- Joins a tool to an air cylinder's piston rod and two guide rods.
- Datum: centre of the tool face; depth runs toward the cylinder.
- Tool: 30 H9 centring for a ring; on an 80 mm circle, two M10 threads on the guide rods' diagonal and two 10 mm dowels on the other.
- Piston rod: end face at depth 14, with a 19 mm pilot 2.5 long and an M12 thread inside. The screw head is 18 × 7 mm and may not stand proud.
- Guide rods: 11.96 mm, M6 threads inside, at two opposite corners of an 89 mm square, ends at depth 11.5. Bushes in the cylinder align them.
- The other two corners: M10 screw heads, 16 mm, must pass.
- Switch leads leave 21.3 mm either side of the middle on three sides. Seen from the tool with the fourth side up, the guide rods are at upper right and lower left.
- The cylinder's face comes as near as depth 22; its outline is 114 mm square.
- Load: 7,854 N. Mass: at most 0.7 kg.
- 5,000 a year.

In steel this part would weigh about 1.4 kg, so it is milled from 6061-T6 plate, and anodising protects it.

The plate is 14 mm thick. A counterbore 7.2 mm deep hides the screw head and leaves 6.8 mm under it. Sinking the rod's seat into the plate as well would cut that to 4.8 mm, so the seat stands in a 2 mm boss, 96 mm across.

With half the load on each side of the tool circle, the bending moment is 3,927 × 40 = 157 N·m. Net of holes, 46 mm of width at 16 mm thick sees a nominal 80 MPa, with more at the edge of the screw hole.

The guide rods' seats are 12.1 mm, loose by 0.14 mm, so the bushes set the rods' position before the screws lock them. Access holes of 17 mm pass the M10 heads. T-shaped notches in the edges let the switch leads through.

The part in CadQuery (millimetres):

```python
"""Yoke plate. Tool face on z = 0."""

import math
import cadquery as cq

BARREL_W = 113.5
YOKE_T = 14
SHOULDER_Y, SHOULDER_R = 42.5, 30  # the sides curve in from this height, on this radius
CORNER_R = 2
EDGE = 0.3  # broken edges
LEAD_IN = 0.5
SLOT_AT = 21.3
SLOT_SIDES = (90, 180, 270)  # degrees from +y, the side without switch leads
SLOT_W, SLOT_MOUTH = 6.5, 5.2
SLOT_FLOOR, SLOT_LIP = 51.9, 55.2  # from the axis
MOUNT_PITCH = 89
SCREW_CLEAR = 6.6
SCREW_SINK_D = 11
PILOT_D = 19
YOKE_EDGE = 0.5
NOTCH_R = 1.6  # the notches continue the T-slots, with corners that a cutter leaves
YOKE_BOSS_D, YOKE_BOSS_H, ROD_SEAT_R = 96, 2, 0.3  # on the rod side; the rod's seat is as deep as the boss is high
YOKE_CENTRING_D, YOKE_CENTRING_DEPTH = 30, 2.6  # H9
ROD_SINK_D, ROD_SINK, ROD_SINK_R, ROD_SCREW_CLEAR = 20, 7.2, 1, 13
GUIDE_SEAT_D, GUIDE_SEAT = 12.1, 2.5  # its play lets the bushes align the rods
GUIDE_SINK = 6.5
ACCESS_D = 17  # passes the head of an M10 mounting screw
TOOL_CIRCLE = 80
TOOL_THREAD = 10
TOOL_DOWEL = 10


def corners(width, height):
    return [(sx * width / 2, sy * height / 2) for sx, sy in ((1, 1), (-1, 1), (-1, -1), (1, -1))]


def polar(radius, degrees):
    return radius * math.cos(math.radians(degrees)), radius * math.sin(math.radians(degrees))


MOUNTS = corners(MOUNT_PITCH, MOUNT_PITCH)
FRONT_MOUNTS, GUIDES = MOUNTS[0::2], MOUNTS[1::2]
TOOL_THREADS = [polar(TOOL_CIRCLE / 2, a) for a in (135, 315)]
TOOL_DOWELS = [polar(TOOL_CIRCLE / 2, a) for a in (45, 225)]


def outline(width, shoulder_r=SHOULDER_R):
    """The square section, with its left and right sides curving in to the corners."""
    half = width / 2
    top = half - shoulder_r + math.sqrt(shoulder_r**2 - (half - SHOULDER_Y) ** 2)
    dx, dy = polar(shoulder_r, math.degrees(math.asin((half - SHOULDER_Y) / shoulder_r)) / 2)
    mid_x, mid_y = half - shoulder_r + dx, SHOULDER_Y + dy
    return (
        cq.Workplane("XY")
        .moveTo(top, -half)
        .threePointArc((mid_x, -mid_y), (half, -SHOULDER_Y))
        .lineTo(half, SHOULDER_Y)
        .threePointArc((mid_x, mid_y), (top, half))
        .lineTo(-top, half)
        .threePointArc((-mid_x, mid_y), (-half, SHOULDER_Y))
        .lineTo(-half, -SHOULDER_Y)
        .threePointArc((-mid_x, -mid_y), (-top, -half))
        .close()
    )


def slot_cut(depth, corner_r):
    """A T-slot that opens toward +y."""
    mouth = cq.Workplane("XY").center(0, SLOT_LIP + 1).rect(SLOT_MOUTH, 4).extrude(depth)
    return (
        cq.Workplane("XY")
        .center(0, (SLOT_FLOOR + SLOT_LIP) / 2)
        .rect(SLOT_W, SLOT_LIP - SLOT_FLOOR)
        .extrude(depth)
        .edges("|Z")
        .fillet(corner_r)
        .union(mouth)
    )


def bore_cut(d, mouth_z, floor_z, lead=0.0, floor_r=0.0, at=((0, 0),)):
    """Holes from mouth_z to floor_z, with a 45 degree lead-in, and a radius round the floor."""
    way, r = math.copysign(1, floor_z - mouth_z), d / 2
    mouth = [(r + lead, mouth_z), (r, mouth_z + way * lead)] if lead else [(r, mouth_z)]
    hole = (
        cq.Workplane("XZ")
        .polyline([(0, mouth_z), *mouth, (r, floor_z), (0, floor_z)])
        .close()
        .revolve(360, (0, 0), (0, 1))
    )
    if floor_r:
        hole = hole.faces(">Z" if way > 0 else "<Z").edges().fillet(floor_r)
    return cq.Workplane("XY").pushPoints(at).eachpoint(lambda loc: hole.val().moved(loc))


top = YOKE_T + YOKE_BOSS_H
yoke = (
    outline(BARREL_W)
    .extrude(YOKE_T)
    .edges("|Z")
    .edges(">Y or <Y")
    .fillet(CORNER_R)
    .faces("|Z")
    .edges()
    .chamfer(YOKE_EDGE)
)
notch = slot_cut(YOKE_T, NOTCH_R)
for side in SLOT_SIDES:
    for x in (-SLOT_AT, SLOT_AT):
        yoke = yoke.cut(notch.translate((x, 0, 0)).rotate((0, 0, 0), (0, 0, 1), side))

# boss, seats of the rods, access holes and the tool's holes
yoke = (
    yoke.union(cq.Workplane("XY").circle(YOKE_BOSS_D / 2).extrude(top))
    .faces(">Z")
    .edges()
    .chamfer(YOKE_EDGE)
    .cut(bore_cut(YOKE_CENTRING_D, 0, YOKE_CENTRING_DEPTH, lead=EDGE, floor_r=ROD_SEAT_R))
    .cut(bore_cut(ROD_SINK_D, YOKE_CENTRING_DEPTH, ROD_SINK, lead=EDGE, floor_r=ROD_SINK_R))
    .cut(bore_cut(ROD_SCREW_CLEAR, 0, top))
    .cut(bore_cut(PILOT_D, top, YOKE_T, lead=EDGE, floor_r=ROD_SEAT_R))
    .cut(bore_cut(SCREW_SINK_D, 0, GUIDE_SINK, lead=EDGE, at=GUIDES))
    .cut(bore_cut(SCREW_CLEAR, 0, YOKE_T, at=GUIDES))
    .cut(bore_cut(GUIDE_SEAT_D, YOKE_T, YOKE_T - GUIDE_SEAT, lead=LEAD_IN, at=GUIDES))
    .cut(bore_cut(ACCESS_D, 0, YOKE_T, lead=EDGE, at=FRONT_MOUNTS))
    .cut(bore_cut(TOOL_THREAD, 0, top, lead=EDGE, at=TOOL_THREADS))
    .cut(bore_cut(TOOL_DOWEL, 0, top, lead=EDGE, at=TOOL_DOWELS))
)

result = yoke
```
